Short axle for the idle sprocket at the end of a robot's swinging arm. Take as z 0 the sprocket's face that looks toward the arm.

The sprocket is ABS with a 7 mm bore. The bore runs from z 0 to -14.2 and ends in the floor of a 12 mm hexagon socket. The sprocket must be held fast on the axle. The arm starts at z 1.3. In it sit two ball bearings with 5 mm bores: one begins at z 2.3, the other ends at z 16.3. Their inner rings are 6.9 mm across, and nothing else of the bearings may be touched.

The track's middle is at z -8.2. Track and floor together pull there with up to 23 N. The sprocket turns at 200 rpm, in dust. It has to come off again for service. Make 6,000 a year; a robot has two.

The sprocket hangs outside its two bearings, so the axle bends most inside the nearer one: 23 N x 13 mm = 300 N mm. On 5 mm that is 24 MPa, so strength is no issue. Stainless 303 turns freely and needs no plating.

A 6.85 mm seat carries the sprocket against a 9 mm collar. The seat is 13.9 mm long, 0.3 mm shorter than the bore, so an M4 screw and washer clamp the plastic and not the axle's end.

Toward the arm, the collar steps down to a 6.6 mm shoulder. It touches only the bearing's inner ring.

The 5 mm journal runs through both bearings and ends 0.25 mm beyond the outer one. An M3 screw with a washer closes that end, and the 0.25 mm stays as end play, so the bearings are never squeezed. Both screws come out for service.

CAD program (OpenSCAD, mm):

```openscad
// Tip axle. z = 0 is the collar's face that the sprocket bears on

$fn = 96;
eps = 0.01;

SPROCKET_W = 17;
SPOKE_SUNK = 0.3;
HUB_H = 4.5;
SOCKET_DEPTH = 7;
IDLER_BORE = 7;
MOULDED_PLAY = 0.15;  // of each shaft and hexagon in a sprocket
SOCKET_Z = SPROCKET_W + HUB_H - SOCKET_DEPTH;
SHAFT_D = 5;
END_PLAY = 0.25;  // of the axle in its bearings
THRUST_T = 1;
SEAT_D = IDLER_BORE - MOULDED_PLAY;  // under an idler sprocket
CHAMFER = 0.3;
ARM_T = 2;
BOSS_H = 10;
COLLAR_H = 3;  // of the arm's boss, on the sprocket's side of the arm's plate
BOSS_L = COLLAR_H + ARM_T + BOSS_H;
CLAMP_GAP = 0.3;  // the tip axle stops this short in its sprocket, so that the screw clamps
BEARING_W = 5;
BEARINGS_Z = [1, BOSS_L - BEARING_W];  // one goes in from each side of the tip boss, against a lip
AXLE_SEAT_L = SOCKET_Z - SPOKE_SUNK - CLAMP_GAP;
AXLE_COLLAR_D = 9;
AXLE_SHOULDER_D = 6.6;
AXLE_SHOULDER_L = 0.8;
AXLE_NECK_L = SPOKE_SUNK + THRUST_T + BEARINGS_Z[0];  // from the sprocket to the inner bearing
AXLE_JOURNAL_L = BOSS_L - BEARINGS_Z[0] + END_PLAY;
AXLE_M4_L = 9;
AXLE_M4_DRILL = 11;
AXLE_M3_L = 7;
AXLE_M3_DRILL = 8.5;

// A blind thread down from z = 0, with the tap drill's hole and point below it.
module tapped_hole(d, pitch, thread_l, drill_l) {
    core = (d - pitch) / 2;
    rotate_extrude()
        polygon([
            [0, eps], [0, -drill_l - 0.6 * core], [core, -drill_l],
            [core, -thread_l], [d / 2, -thread_l], [d / 2, eps],
        ]);
}

seat = SEAT_D / 2;
collar = AXLE_COLLAR_D / 2;
shoulder = AXLE_SHOULDER_D / 2;
journal = SHAFT_D / 2;
c = CHAMFER;
step = AXLE_NECK_L - AXLE_SHOULDER_L;
end = AXLE_NECK_L + AXLE_JOURNAL_L;

difference() {
    rotate_extrude()
        polygon([
            [0, -AXLE_SEAT_L], [seat - c, -AXLE_SEAT_L], [seat, c - AXLE_SEAT_L], [seat, 0],
            [collar, 0], [collar, step],
            [shoulder, step], [shoulder, AXLE_NECK_L],
            [journal, AXLE_NECK_L], [journal, end - c], [journal - c, end], [0, end],
        ]);
    translate([0, 0, end])
        tapped_hole(3, 0.5, AXLE_M3_L, AXLE_M3_DRILL);
    translate([0, 0, -AXLE_SEAT_L])
        rotate([180, 0, 0])
            tapped_hole(4, 0.7, AXLE_M4_L, AXLE_M4_DRILL);
}
```
